- Middle layer of a small servo's case; it must also take the motor's heat, about 2 W, to the outside air, and it shows on the outside. 30,000 a year.
- Datum: middle of its lower face, x toward the lead, in mm. Deck and bottom cover meet it 14.4 apart, both 40.3 x 20.2 outside.
- Motor Ø17 at x -10.2, upright, passing right through.
- Sensor housing, 12.2 square, hangs from above at x 10.05.
- Circuit board 1.0 thick, x -1.0 to 17.4 and 17.8 wide, lies flush in the lower face. Its corners at the +x end are cut off by 3.6 at 45°, and all its corners are rounded 1.3.
- Four 2 mm screws pass on 35.8 x 15.6. Deck and bottom cover have Ø1.9 pegs, 1.5 high, at x -3.3, y ±7.8.
- The lead's strain relief enters at the +x end. Its soft neck is 6.4 wide and rises 1.1 above the lower face, and the case has to squeeze it by 0.2 on each side. Its flanges, 1.3 apart, hold the end wall between them.

Nearly everything here runs straight through from one face to the other, so an extruded profile gives the shape and a saw gives the pieces. 6063 extrudes well, conducts heat and anodises cleanly; the finish is red.

The bore is 17.1, leaving a film of 0.05 round the motor for heat paste. The wall outside it is 1.55 at the sides and 1.4 at the end. A waist 10 wide opens the bore into the bay for sensor and board, and makes the whole inside one opening. The bay's far corners are cut off at 45°, which keeps about 0.8 of metal round the screw holes there.

The bore is machined to size. Otherwise only the ends need milling: a rebate 1.0 deep for the board, a notch for the lead's neck, and a lead-in for the motor. Screw holes are 2.2 and peg holes 2.0, drilled through and countersunk at both faces.

The part in OpenSCAD (millimetres):

```openscad
// Sleeve. z = 0 is the underside of the whole case; the sleeve's lower face, the brief's datum, lies at z = 5.4.

$fn = 96;
eps = 0.01;

LEAD_IN = 0.3;
PLAY = 0.1;
CASE_L = 40.3;
CASE_W = 20.2;
CORNER_R = 0.8;
SLEEVE_Z = 5.4;
DECK_Z = 19.8;
SCREW_PITCH_X = 35.8;
SCREW_PITCH_Y = 15.6;
SCREW_HOLE = 2.2;
PEG_X = -3.3;
PEG_HOLE = 2.0;

// gears: [module, count]
PINION_2 = [0.4, 10];
WHEEL_3 = [0.4, 35];
PINION_3 = [0.5, 11];
OUTPUT_WHEEL = [0.5, 34];

function centres(pinion, wheel) = pinion[0] * (pinion[1] + wheel[1]) / 2;

OUTPUT_X = (CASE_L - CASE_W) / 2;
CENTRE_X = OUTPUT_X - centres(PINION_3, OUTPUT_WHEEL);
MOTOR_X = CENTRE_X - centres(PINION_2, WHEEL_3);  // -10.2, two gear centre distances from the output

SLEEVE_CHAMFER = 0.15;
SLEEVE_SINK_D = 2.5;
MOTOR_BORE = 17.1;
WAIST_W = 10.0;
WAIST_R = 0.5;
BAY_X0 = -2.0;
BAY_X1 = 18.85;
BAY_R = 3.0;
BAY_CHAMFER = 4.4;
BOARD_X0 = -1.0;
BOARD_X1 = 17.4;
BOARD_W = 17.8;
BOARD_T = 1.0;
BOARD_CHAMFER = 3.6;
BOARD_R = 1.3;
LEAD_Z = 4.7;
FLANGE_T = 1.6;
NECK_W = 6.0;
NECK_H = 3.2;
CASE_SCREWS = [for (sx = [-1, 1], sy = [-1, 1]) [sx * SCREW_PITCH_X / 2, sy * SCREW_PITCH_Y / 2]];
PEGS = [for (side = [-1, 1]) [PEG_X, side * SCREW_PITCH_Y / 2]];

module case_outline(inset = 0) {
    hull()
        for (sx = [-1, 1], sy = [-1, 1])
            translate([sx * (CASE_L / 2 - CORNER_R), sy * (CASE_W / 2 - CORNER_R)])
                circle(CORNER_R - inset);
}

// A rectangle from x0 to x1 with its two corners at x1 chamfered.
module chamfered_end(x0, x1, w, c) {
    polygon([
        [x0, -w / 2], [x1 - c, -w / 2], [x1, -w / 2 + c],
        [x1, w / 2 - c], [x1 - c, w / 2], [x0, w / 2]
    ]);
}

// The sleeve's room for sensor and board.
module bay_outline() {
    hull() {
        for (side = [-1, 1])
            translate([BAY_X0 + BAY_R, side * (MOTOR_BORE / 2 - BAY_R)])
                circle(BAY_R);
        offset(r = CORNER_R) offset(delta = -CORNER_R)
            chamfered_end(OUTPUT_X, BAY_X1, MOTOR_BORE, BAY_CHAMFER);
    }
}

module board_outline(grow = 0) {
    offset(r = BOARD_R + grow) offset(delta = -BOARD_R)
        chamfered_end(BOARD_X0, BOARD_X1, BOARD_W, BOARD_CHAMFER);
}

// The motor's bore, open to the bay through the waist.
module sleeve_opening() {
    offset(r = -WAIST_R) offset(delta = WAIST_R) {
        bay_outline();
        translate([MOTOR_X, 0])
            circle(d = MOTOR_BORE);
        translate([BAY_X0, 0])
            square([WAIST_W / 2, WAIST_W], center = true);
    }
}

module sleeve_body() {
    hull() {
        translate([0, 0, SLEEVE_Z])
            linear_extrude(DECK_Z - SLEEVE_Z)
                case_outline(SLEEVE_CHAMFER);
        translate([0, 0, SLEEVE_Z + SLEEVE_CHAMFER])
            linear_extrude(DECK_Z - SLEEVE_Z - 2 * SLEEVE_CHAMFER)
                case_outline();
    }
}

// A through hole, countersunk at 90 degrees from both ends.
module sunk_hole(d) {
    translate([0, 0, SLEEVE_Z - eps])
        cylinder(h = DECK_Z - SLEEVE_Z + 2 * eps, d = d);
    translate([0, 0, DECK_Z - SLEEVE_SINK_D / 2])
        cylinder(h = SLEEVE_SINK_D / 2 + eps, r1 = 0, r2 = SLEEVE_SINK_D / 2 + eps);
    translate([0, 0, SLEEVE_Z - eps])
        cylinder(h = SLEEVE_SINK_D / 2 + eps, r1 = SLEEVE_SINK_D / 2 + eps, r2 = 0);
}

difference() {
    sleeve_body();

    translate([0, 0, SLEEVE_Z - eps])
        linear_extrude(DECK_Z - SLEEVE_Z + 2 * eps)
            sleeve_opening();

    translate([0, 0, SLEEVE_Z - eps])
        linear_extrude(BOARD_T + eps)
            board_outline(PLAY);

    // the upper part of the strain relief's notch
    translate([CASE_L / 2, 0, LEAD_Z])
        cube([2 * FLANGE_T, NECK_W, NECK_H], center = true);

    for (p = CASE_SCREWS)
        translate(p) sunk_hole(SCREW_HOLE);
    for (p = PEGS)
        translate(p) sunk_hole(PEG_HOLE);

    // lead-in for the motor
    translate([MOTOR_X, 0, DECK_Z - LEAD_IN - eps])
        cylinder(h = LEAD_IN + 2 * eps, r1 = MOTOR_BORE / 2 - eps, r2 = MOTOR_BORE / 2 + LEAD_IN + eps);
}
```
